Design the cap over a servo motor's encoder, which also carries the signal connector. Datum: the shield's rear face and the shaft axis.

The shield offers a ring 79.9 mm across and 3.5 mm high, and four M4 threads on a 98 mm circle at 45°. A nitrile ring, 87 x 80.4 x 1 mm, seals the joint. The encoder is 48 mm across and ends 38.5 mm back. Its plug stands up to 28 mm above the axis, 30.5 mm back, and must be pulled through the connector's opening with the cover still on.

The connector faces up. Its 40 mm square flange is centred 21.5 mm back, 52.3 mm above the axis, with four M3 screws 31 mm apart, 6 mm deep, and a 1 mm gasket. Both gaskets want a fifth of squeeze, and both joints must conduct to earth. Oil mist and lint around it; up to 65 mm of length. 10,000 per year.

The cover must seal, conduct and carry a connector on a flat seat above a round body. That is a die casting in A380, with one slide for the opening under the connector.

The body tapers from 85 to 81.6 mm and is 48.5 mm long with a 3 mm end, 7 mm clear of the encoder. Its foot is 88 mm square. I mill a round rebate 90 mm across and 0.8 mm deep for the gasket, which leaves the foot's four corners standing. The screws pass through those corners, so they clamp metal on metal, and the 1 mm ring is squeezed to 0.8 mm.

The connector's seat works the same way: four pads of 5 mm round its screws stand 0.8 mm through the gasket. The opening is 35.5 mm square between the screw bosses and breaks into the hollow, so the plug can be reached from above. Pads and ribs run along the flanks.

The part in CadQuery (millimetres):

```python
"""Encoder cover, built about the shaft's axis: z = 0 on the shield's rear face, z to the rear, y up."""

import math
import cadquery as cq

FACE_STOCK = 0.8  # on the milled joint face
LEAD_IN = 0.5
DRAFT = 1.5
LIGHT_DRAFT = 1
CAST_FILLET = 1
GASKET_GAP = 0.8  # squeezed by a fifth; cover and connector then seat metal on metal, which earths them
PITCH = {3: 0.5, 4: 0.7, 5: 0.8, 6: 1}
CLEARANCE = {3: 3.4, 4: 4.5, 5: 5.5}
DRILL_POINT = 118
COVER_REGISTER = 80
COVER_SCREW_CIRCLE = 98
COVER_L = 48.5
COVER_D, COVER_END_D, COVER_EDGE, COVER_WALL = 85, 81.6, 3, 3
COVER_BORE = 79
COVER_FOOT, COVER_FOOT_T, COVER_FOOT_CORNER = 88, 5, 12
COVER_REBATE = 90
COVER_REGISTER_DEPTH = 4.5
COVER_RIB_L, COVER_RIB_T, COVER_RIB_REACH = 38, 3, 43.4
COVER_PAD = 17
SIDE_RIBS = (13.2, -13.2, -18.9, -24.6)
UPRIGHT_RIB_AT, UPRIGHT_RIB_REACH = 27.5, 41.5
SEAT_TOP, SEAT_L, SEAT_W = 51.5, 43, 42.6
SEAT_CENTRE = SEAT_L / 2
SEAT_POCKET = 24
POCKET_W, POCKET_BOSS_D = 35.5, 7.8
STOP_D, STOP_STOCK = 5, 0.3  # four bare pads stand through a receptacle's gasket: they locate it, limit its squeeze and earth the shell
SOCKET_W = 40
SOCKET_HOLES = 31
SOCKET_THREAD, SOCKET_DRILL = 7, 9


def lean(height, angle=DRAFT):
    return height * math.tan(math.radians(angle))


def turned(points):
    """Corners (r, z), revolved about z."""
    return cq.Workplane("XZ").polyline(points).close().revolve(360, (0, 0, 0), (0, 1, 0))


def tapped_hole(size, thread, drilled):
    """The room of a blind tapped hole, from z = 0 down."""
    r, core = size / 2, (size - PITCH[size]) / 2
    return turned([(0, 0), (r, 0), (r, -thread), (core, -thread), (core, -drilled), (0, -drilled - lean(core, 90 - DRILL_POINT / 2))])


SEAT_STOCK = GASKET_GAP + STOP_STOCK + lean(SEAT_L, LIGHT_DRAFT)


def seat_face(height=0):
    """Workplane on the receptacle's seat: x to the rear, normal up."""
    return cq.Workplane("ZX", origin=(0, SEAT_TOP + height, SEAT_CENTRE))


def pocket_section(inset):
    return (
        cq.Sketch()
        .rect(POCKET_W - 2 * inset, POCKET_W - 2 * inset)
        .parray(SOCKET_HOLES / math.sqrt(2), 45, 360, 4)
        .circle(POCKET_BOSS_D / 2 + inset, mode="s")
        .reset()
        .vertices()
        .fillet(CAST_FILLET - inset)
    )


def wiring_pocket(depth):
    """The room under a receptacle, between the bosses of its four screws, from the cast seat down."""
    mouth = pocket_section(0)
    floor = pocket_section(lean(depth, LIGHT_DRAFT)).moved(cq.Location(cq.Vector(0, 0, -depth)))
    return seat_face(SEAT_STOCK).placeSketch(mouth, floor).loft(ruled=True)


def gasket_rebate():
    """What is milled off a receptacle's seat round its four pads."""
    return (
        seat_face()
        .rect(3 * SOCKET_W, 3 * SOCKET_W)
        .rarray(SOCKET_HOLES, SOCKET_HOLES, 2, 2)
        .circle(STOP_D / 2)
        .extrude(GASKET_GAP)
    )


def cover_hollow():
    bore, depth = COVER_BORE / 2, COVER_L - COVER_WALL
    room = turned([(0, -FACE_STOCK), (bore, -FACE_STOCK), (bore - lean(depth, 1.8), depth), (0, depth)])
    return room.faces(">Z").edges().fillet(COVER_EDGE - 1)


def base():
    return cq.Workplane("XY", origin=(0, 0, -FACE_STOCK))


def cover_casting():
    body = (
        turned([(0, -FACE_STOCK), (COVER_D / 2, -FACE_STOCK), (COVER_END_D / 2, COVER_L), (0, COVER_L)])
        .faces(">Z").edges().fillet(COVER_EDGE)
    )
    foot = (
        base()
        .placeSketch(cq.Sketch().rect(COVER_FOOT, COVER_FOOT).vertices().fillet(COVER_FOOT_CORNER))
        .extrude(COVER_FOOT_T + FACE_STOCK, taper=DRAFT)
    )
    # seat for the receptacle
    seat_height = SEAT_TOP + SEAT_STOCK
    seat = (
        base()
        .center(0, seat_height / 2)
        .rect(SEAT_W, seat_height)
        .extrude(SEAT_L + FACE_STOCK, taper=LIGHT_DRAFT)
    )
    # pads and ribs on both sides; the upright ribs run through to the underside
    side_ribs = (
        base()
        .rect(2 * COVER_RIB_REACH, COVER_PAD)
        .pushPoints([(0, at) for at in SIDE_RIBS])
        .rect(2 * COVER_RIB_REACH, COVER_RIB_T)
        .extrude(COVER_RIB_L + FACE_STOCK, taper=LIGHT_DRAFT)
    )
    upright_ribs = (
        base()
        .rarray(2 * UPRIGHT_RIB_AT, 1, 2, 1)
        .rect(COVER_RIB_T, 2 * UPRIGHT_RIB_REACH)
        .extrude(COVER_RIB_L + FACE_STOCK, taper=LIGHT_DRAFT)
    )
    return (
        body.union(foot).union(seat).union(side_ribs).union(upright_ribs)
        .cut(cover_hollow())
        .cut(wiring_pocket(SEAT_POCKET))
    )


register = COVER_REGISTER / 2
cover = (
    cover_casting()
    .cut(cq.Workplane("XY").rect(2 * COVER_FOOT, 2 * COVER_FOOT).extrude(-2 * FACE_STOCK))
    .cut(seat_face(GASKET_GAP).rect(3 * SOCKET_W, 3 * SOCKET_W).extrude(SEAT_STOCK))
    .cut(gasket_rebate())
)
# rebate for the gasket, which leaves the foot's four corners standing; register
cover = cover.cut(turned([
    (0, 0), (COVER_REBATE / 2, 0), (COVER_REBATE / 2, GASKET_GAP), (register + LEAD_IN, GASKET_GAP), (register, GASKET_GAP + LEAD_IN),
    (register, COVER_REGISTER_DEPTH), (0, COVER_REGISTER_DEPTH)]))
cover = cover.cut(
    cq.Workplane("XY")
    .polarArray(COVER_SCREW_CIRCLE / 2, 45, 360, 4)
    .circle(CLEARANCE[4] / 2)
    .extrude(2 * COVER_FOOT_T)
)
socket_hole = tapped_hole(3, SOCKET_THREAD, SOCKET_DRILL).val()
cover = cover.cut(
    seat_face(GASKET_GAP)
    .rarray(SOCKET_HOLES, SOCKET_HOLES, 2, 2)
    .eachpoint(lambda loc: socket_hole.moved(loc), True)
)

result = cover
```
